- This part turns fluid pressure into thrust on the pushrod of a clutch slave cylinder.
- Datum: the bore's closed floor, with the piston resting on it. It travels 31 mm outward.
- Bore: 19.05 mm, cylindrical up to 74.5 mm. A port in its wall ends at 11.3 mm; the seal must stay beyond it.
- Spring: from the floor to the piston, 17 mm outside, 1.1 mm wire, 14.3 mm solid. It must stay on the piston during assembly.
- Seal: rubber cup 5 mm high, 12.1 mm bore, 18.8 mm heel, lips toward the floor; stretched on from that end.
- Pushrod: 7.8 mm shank with a ball end, its tip at 30 mm; leans 4° each way.
- Load: 1,425 N working, through the ball; 2,850 N once as proof.
- Brake fluid, -30 to 100 °C; 50,000 a year.

Free-cutting steel 11SMnPb30 is turned from bar, with both lands and the seal groove in one chucking so that they run true. The lands are ground to 19 mm, 0.05 mm under the bore, and the piston is blackened.

The nose is 19 mm long, so the spring keeps 4.7 mm over its solid length when the nose touches the floor. It tapers from 11 mm, which leads the 12.1 mm cup on. Its 15 mm root grips the spring's 14.8 mm end coil.

A 17.5 mm flange seats the coil and keeps the cup in its 5.5 mm groove. Its gap to the bore is 0.78 mm, narrower than the wire, so a coil can't slip past. 

The socket has a 4 mm radius, close to the ball's 3.9 mm, which holds the contact stress to about 530 MPa. At proof, 670 MPa may bed it in slightly. It flares to 10 mm at the mouth, enough for about 6° of lean.

The model, in CadQuery:

```python
"""Piston."""

import math

import cadquery as cq

PISTON_D, PISTON_L, PISTON_CHAMFER = 19, 44, 0.5
NOSE_TIP_D, NOSE_D, NOSE_TAPER, NOSE_L = 11, 15, 17.5, 19  # it leads the cup on, and the spring's end coil grips its root
FLANGE_D, FLANGE_T, FLANGE_ROUND, NECK_D, NECK_W = 17.5, 2, 0.3, 12.5, 5.5  # the flange seats the whole end coil and keeps the cup
LAND_W, WAIST_D, WAIST_RAMP = 5, 18, 1.5
SOCKET_D, SOCKET_MOUTH_D, SOCKET_DEPTH = 8, 10, 14
NECK_Z = NOSE_L + FLANGE_T
LAND_Z = NECK_Z + NECK_W
SOCKET_Z = PISTON_L - SOCKET_DEPTH

land, waist, centre = PISTON_D / 2, WAIST_D / 2, SOCKET_Z + SOCKET_D / 2
waist_from, waist_to = LAND_Z + LAND_W, PISTON_L - LAND_W
socket_mid = SOCKET_D / 2 * math.sqrt(0.5)

piston = (
    cq.Workplane("XZ")
    # nose
    .lineTo(NOSE_TIP_D / 2, 0)
    .lineTo(NOSE_D / 2, NOSE_TAPER)
    .lineTo(NOSE_D / 2, NOSE_L)
    # flange and neck
    .lineTo(FLANGE_D / 2 - FLANGE_ROUND, NOSE_L)
    .tangentArcPoint((FLANGE_D / 2, NOSE_L + FLANGE_ROUND), relative=False)
    .lineTo(FLANGE_D / 2, NECK_Z)
    .lineTo(NECK_D / 2, NECK_Z)
    .lineTo(NECK_D / 2, LAND_Z)
    # lands and waist
    .lineTo(land, LAND_Z)
    .lineTo(land, waist_from)
    .lineTo(waist, waist_from + WAIST_RAMP)
    .lineTo(waist, waist_to - WAIST_RAMP)
    .lineTo(land, waist_to)
    .lineTo(land, PISTON_L - PISTON_CHAMFER)
    .lineTo(land - PISTON_CHAMFER, PISTON_L)
    # socket with a round bottom
    .lineTo(SOCKET_MOUTH_D / 2, PISTON_L)
    .lineTo(SOCKET_D / 2, centre)
    .threePointArc((socket_mid, centre - socket_mid), (0, SOCKET_Z))
    .close()
    .revolve(360, (0, 0, 0), (0, 1, 0))
)

result = piston
```
